A toy robot's head has a round opening in each flat side, and a see-through blue disc fills it as an ear. 200,000 are needed a year.

Distances run inwards from the outer face of the head at the seam; away from the seam the face leans in by 1°:
- The opening is 38.3 mm across along the seam and 38.1 mm square to it, in a wall 2 mm thick.
- The head is two shells that meet on a line across the middle of the opening. The ear is laid into one before the other closes over it.
- Behind the wall is a channel for the ear's edge. It runs from 2.0 to 4.2 mm at the seam and narrows to 2.4 to 4.0 mm at 21 mm from the seam.
- Inside the head there is room for 45 mm across.
- The ear should bulge visibly from the head, with no sharp edge.
- Children handle it, and it must not come out from outside.

The closing shells can hold the ear by its edge, so it needs no screw or glue. A flange 42 mm across and 1.4 mm thick lies in the channel, which is 1.6 mm wide at its tightest. It overlaps the opening by at least 1.85 mm all round, so the ear cannot be pulled out.

Through the opening goes a 38 mm cap. It has 0.15 mm of play a side along the seam but only 0.05 mm square to it, so it must not be moulded larger than 38.1 mm. It is 7 mm high over all, which leaves about 3 mm standing out of the head. Its face is a shallow dome and its outer edge has a 1.2 mm radius for small hands.

The disc is injection moulded in blue polycarbonate, which is clear and tough. It is hollow, with a wall of about 1.5 mm, so that it cools evenly without sink marks on the visible face. The sides taper by 0.1 mm to leave the mould, and the gate sits on the flange, where the shell hides it.

The part in CadQuery (millimetres):

```python
"""Ear disc. Z = 0 is the flange's inner face, 3.8 mm inside the head's outer face at the seam; +Z points out of the head."""

import math

import cadquery as cq

LENS_WALL = 1.5
EAR_D, EAR_FLANGE_D, EAR_FLANGE, EAR_HIGH = 38, 42, 1.4, 7


def dome_mid(x, z, top):
    """Middle of the arc that leaves (0, top) level and ends at (x, z)."""
    drop = top - z
    radius = (x**2 + drop**2) / (2 * drop)
    half = math.asin(x / radius) / 2
    return radius * math.sin(half), top - radius * (1 - math.cos(half))


r, side = EAR_D / 2, EAR_HIGH - 2.2
outer = (r - 0.1, side)
inner = (r - LENS_WALL - 0.1, side - LENS_WALL + 0.3)

ear = (
    cq.Workplane("XZ")
    .moveTo(0, EAR_HIGH)
    .threePointArc(dome_mid(*outer, EAR_HIGH), outer)
    .lineTo(r, EAR_FLANGE)
    .lineTo(EAR_FLANGE_D / 2 - 0.05, EAR_FLANGE)
    .lineTo(EAR_FLANGE_D / 2, 0)
    .lineTo(r - LENS_WALL, 0)
    .lineTo(*inner)
    .threePointArc(dome_mid(*inner, EAR_HIGH - LENS_WALL), (0, EAR_HIGH - LENS_WALL))
    .close()
    .revolve(360, (0, 0, 0), (0, 1, 0))
)

result = (
    ear.edges("%CIRCLE")
    .filter(lambda e: abs(e.Center().z - side) < 0.01)
    .fillet(1.2)
)
```
